This is one of two equal plates that lie face to face as the spine of a circling drive frame, and it carries three bearings of 2.5 mm diameter. With the front crank pin as origin, x aft and z up, the bearings lie on z = 0 at x = -12.5 (a pushrod, 5.5 N at its peak), 0 and 28.8 mm (crank pins); cross members 1 mm thick stand at x = -11 and 49, span z = -7.5 to -3.5, load the spine with 1.2 N up or down, and have an opening 2.2 mm wide and 2.05 mm high centred on z = -5.5. The crank hubs run 1.3 mm from the plates' joint, flanges lie under z = -7.5, a motor mount keeps everything aft of x = 38 below z = -3, and 40 plates are needed a year.

The spine must take the pushrod's load ahead of both cranks and hold the cross members against push and pull. Two plates of 1 mm card, laser-cut and glued, make it 2 mm thick and leave 0.3 mm to the hubs.

Between the cross members it is 8.5 mm deep at the front. The pushrod gives 5.5 x 12.5 = 69 N·mm there, over 2 x 8.5² / 6 = 24 mm³, or 3 MPa. The nose passes 0.5 mm above the front cross member. The tail slopes down to z = -3.5, under the motor mount.

Each bearing has a 2.6 mm hole in a boss of 3 mm radius, which leaves 1.7 mm of card. At each end a tenon, 2 mm high with chamfered corners, goes right through the cross member, so the load doesn't hang on a butt joint.

CAD program (FreeCAD, mm):

```python
"""Crank web. Two of these, face to face, hold the bushes of the pushrod and both crank pins, which lie on y = 0. The tail runs low under the motor.

A tenon at each end carries a cross beam, which loads it up or down. Here x = 0 lies midway between the cross beams, 19 mm aft of the front crank pin, and y points up."""

import math
import FreeCAD as App
import Part
from FreeCAD import Vector

CARD = 1.0  # members that carry no hinge
CROSS_X = 30
DRIVE_BOTTOM = 20
DRIVE_LOW = 24
DRIVE_TAB = 2
PUSH_X, WEB_BOSS = -31.5, 3  # the pushrod's foot; radius round the web's bushes
MODULE = 0.3
CRANK_GEAR = 48  # teeth
IDLER = 48
FRONT_CRANK_X = -19
CRANK_Z = 27.5
BUSH_D = 2.5
GLUE_GAP = 0.05


def centres(gear, mate):
    return MODULE * (gear + mate) / 2


CRANK_X = FRONT_CRANK_X + 2 * centres(CRANK_GEAR, IDLER)

bottom, low, seats = DRIVE_BOTTOM - CRANK_Z, DRIVE_LOW - CRANK_Z, (PUSH_X, FRONT_CRANK_X, CRANK_X)
shoulder, waist = CROSS_X - CARD / 2, WEB_BOSS / 3

# the tenons, as one bar with chamfered corners
end, half, c = CROSS_X + CARD, DRIVE_TAB / 2, CARD / 2
mid = (bottom + low) / 2
bar = [(-end + c, mid - half), (end - c, mid - half), (end, mid - half + c), (end, mid + half - c),
       (end - c, mid + half), (-end + c, mid + half), (-end, mid + half - c), (-end, mid - half + c)]
bar = [Vector(x, y, 0) for x, y in bar]
tenons = Part.Face(Part.makePolygon(bar + bar[:1])).extrude(Vector(0, 0, CARD))

# where the bosses leave the waist, and where the rear one meets the slope down to the tail
reach = math.sqrt(WEB_BOSS**2 - waist**2)
slope = (waist - low) / (3 * WEB_BOSS)
run = (slope * waist + math.sqrt((1 + slope**2) * WEB_BOSS**2 - waist**2)) / (1 + slope**2)

lower = [Vector(x, y, 0) for x, y in (
    (PUSH_X, -WEB_BOSS), (-shoulder, -WEB_BOSS), (-shoulder, bottom), (shoulder, bottom), (shoulder, low),
    (CRANK_X + 3 * WEB_BOSS, low), (CRANK_X + run, waist - slope * run))]
rear = Vector(CRANK_X - reach, waist, 0)
front_aft = Vector(FRONT_CRANK_X + reach, waist, 0)
front_fore = Vector(FRONT_CRANK_X - reach, waist, 0)
push = Vector(PUSH_X + reach, waist, 0)

edges = Part.makePolygon(lower).Edges + [
    Part.Arc(lower[-1], Vector(CRANK_X, WEB_BOSS, 0), rear).toShape(),
    Part.LineSegment(rear, front_aft).toShape(),
    Part.Arc(front_aft, Vector(FRONT_CRANK_X, WEB_BOSS, 0), front_fore).toShape(),
    Part.LineSegment(front_fore, push).toShape(),
    Part.Arc(push, Vector(PUSH_X - WEB_BOSS, 0, 0), lower[0]).toShape(),
]
web = Part.Face(Part.Wire(edges)).extrude(Vector(0, 0, CARD))
web = web.fuse(tenons).removeSplitter()
for x in seats:
    web = web.cut(Part.makeCylinder(BUSH_D / 2 + GLUE_GAP, CARD, Vector(x, 0, 0)))

result = web
Part.show(result)
```
